This part leads 0.8 mm solder wire from a plastic feed tube to the front of a soldering tip at 380 °C. Datum is the point where an upright 2.1 mm hole leaves the underside of the carrier block: the block is 16 mm thick, a set screw clamps in the hole 4 mm above the datum, and a push-in union for 2 mm tube, 9 mm deep, sits just above the block; the wire must strike a channel 1.4 mm high in the tip's front face, 24.5 mm behind the datum and 19.5 mm below it, passing on the way through a supporting window 2.1 mm wide that lies from 20 to 21.5 mm behind and from 15.6 to 19.1 mm below. The wire moves at 27 mm/s, and 120 are needed yearly.

Hole, union and window all call for a 2 mm tube. Stainless capillary tube of 2 mm outside and 1.2 mm bore fits them, stands the heat beside the tip and leaves 0.4 mm of play round the wire.

One bend is enough. The tube runs straight down through the block, turns by 59° and slopes toward the tip at 31° below the horizontal. The bend has a centreline radius of 8 mm, four times the tube's diameter, and starts 0.5 mm under the block. The clamped length is therefore straight, and the tube can be pushed in from below.

The outlet is 22.5 mm behind the datum and 18.4 mm below it, 2 mm short of the tip's face. Over those 2 mm the wire drops another 1.2 mm and arrives 19.6 mm below, within the channel. The upper end stands 26 mm above the datum, far enough to fill the union.

CAD program (CadQuery, mm):

```python
"""Solder nozzle. The datum, where the hole leaves the carrier block's underside, lies at (0, -14, 35); z points up, and y back toward the tip."""

import math

import cadquery as cq

NOZZLE_Y = -14
NOZZLE_LINE = [(NOZZLE_Y, 61), (NOZZLE_Y, 30), (8.5, 16.6)]  # (y, z)
NOZZLE_BEND = 8
NOZZLE_TUBE = (2, 1.2)

top, corner, tip = NOZZLE_LINE
turn = math.atan2(tip[0] - corner[0], corner[1] - tip[1])
setback = NOZZLE_BEND * math.tan(turn / 2)  # from the corner to each end of the bend

path = (
    cq.Workplane("YZ")
    .moveTo(*top)
    .lineTo(corner[0], corner[1] + setback)
    .tangentArcPoint(
        (corner[0] + setback * math.sin(turn), corner[1] - setback * math.cos(turn)),
        relative=False,
    )
    .lineTo(*tip)
)

d, bore = NOZZLE_TUBE
nozzle = (
    cq.Workplane("XY", origin=(0, *top))
    .circle(d / 2)
    .circle(bore / 2)
    .sweep(path)
)

result = nozzle
```
